A small lamp stands on the port side of an airboat's propeller guard and shines forward. I need the piece that holds it there; 6,000 a year.

The guard at that point is a painted 3 mm steel rod in an upright plane across the boat. It leans 22° from upright, with its top inboard, and curves further inboard above on a 124.5 mm radius. The lamp's stem must stand upright. It is 4.2 mm across, with a flat 1.5 mm behind its axis that aims the lamp, and 4 mm of it is for you to hold. It will be cemented in. The flat ends 4.2 mm up, and the shoulder there stops the stem at your socket's mouth. The lamp's body is 21 mm across, centred 16.5 mm above the stem's lower end, and must not touch the rod.

The lamp weighs under 10 g. The guard is already welded, so nothing can be threaded over the rod. Expect spray and motor vibration.

The rod has no free end, so the clip straddles it from ahead, through a 3.1 mm slot that is open aft. A 2.2 mm screw behind the rod draws the jaws shut; friction then holds the clip against vibration.

The socket is 6.6 mm across and tilted 22° to the rod, so the stem stands upright. Its axis is 5.5 mm outboard of the rod and 2 mm ahead. That offset keeps the lamp's body nearly 2 mm off the rod. A flat inside matches the stem's, so the lamp can only point forward. The stem has about 0.1 mm of play, and cement holds it.

The screw sits 3.9 mm behind the rod's centre. Nearer, its head would foul the socket, which it now passes by 0.5 mm. The outer jaw has a 2.4 mm clearance hole and the inner one a 1.8 mm pilot.

ABS is moulded with the socket upright on a slide. The screw hole crosses both jaws and is drilled afterwards in a jig.

The part in CadQuery (millimetres):

```python
"""Port lamp clip. Straddles the rod from ahead, and is drawn shut by a screw behind it.
The origin is on the rod's axis. x runs forward, z up along the rod, which leans 22 degrees from upright, and y outboard, square to both."""

import math
import cadquery as cq

HOOP_D = 3
STEM_D = 4.2
STEM_FLAT = 1.5
SOCKET_D = 6.6
SOCKET_IN = 4
CLIP_ANGLE, CLIP_SOCKET, CLIP_SCREW_X, CLIP_END = 68, (2, 5.5, 0), -3.9, -6.6  # the screw's head passes the socket with 0.5 to spare


def clip_socket():
    """The foot of the lamp's stem in a clip, and the way that it points."""
    tilt = math.radians(90 - CLIP_ANGLE)
    way = cq.Vector(0, math.sin(tilt), math.cos(tilt))
    return cq.Vector(*CLIP_SOCKET) + way * 2.5, way


def stem_socket(mouth, bottom):
    """The room for a lamp's stem, with a flat on its -x side."""
    axis = bottom - mouth
    r = (STEM_D + 0.15) / 2
    room = cq.Solid.makeCone(
        r, r - axis.Length * math.tan(math.radians(0.6)), axis.Length, mouth, axis
    )
    keep = (
        cq.Workplane("YZ", origin=(mouth.x - STEM_FLAT - 0.05, mouth.y, mouth.z))
        .rect(30, 30)
        .extrude(10)
    )
    return cq.Workplane(obj=room).intersect(keep)


CLIP_JAWS, CLIP_DRAFT = (-5.9, 3.4), 0.6

foot, way = clip_socket()

# ZY faces aft, with its local y outboard
jaws = cq.Workplane("ZY", origin=(CLIP_SOCKET[0], sum(CLIP_JAWS) / 2, 0))
width = CLIP_JAWS[1] - CLIP_JAWS[0]
front = jaws.rect(6, width).extrude(-2)
back = jaws.rect(6, width).extrude(CLIP_SOCKET[0] - CLIP_END, taper=CLIP_DRAFT)

socket = (
    cq.Workplane(cq.Plane(foot - way * 3.5, (1, 0, 0), way))
    .circle(SOCKET_D / 2)
    .extrude(3.5 + SOCKET_IN)
)
slot = (
    cq.Workplane("XY")
    .center(-5, 0)
    .slot2D(10 + HOOP_D + 0.1, HOOP_D + 0.1)
    .extrude(12, both=True)
)
screw = cq.Workplane("XZ", origin=(CLIP_SCREW_X, 0, 0))

clip = (
    front.union(back)
    .union(socket)
    .cut(slot)
    .cut(stem_socket(foot + way * SOCKET_IN, foot - way * 1.5))
    .cut(screw.circle(2.4 / 2).extrude(-4))
    .cut(screw.circle(1.8 / 2).extrude(6))
)

result = clip
```
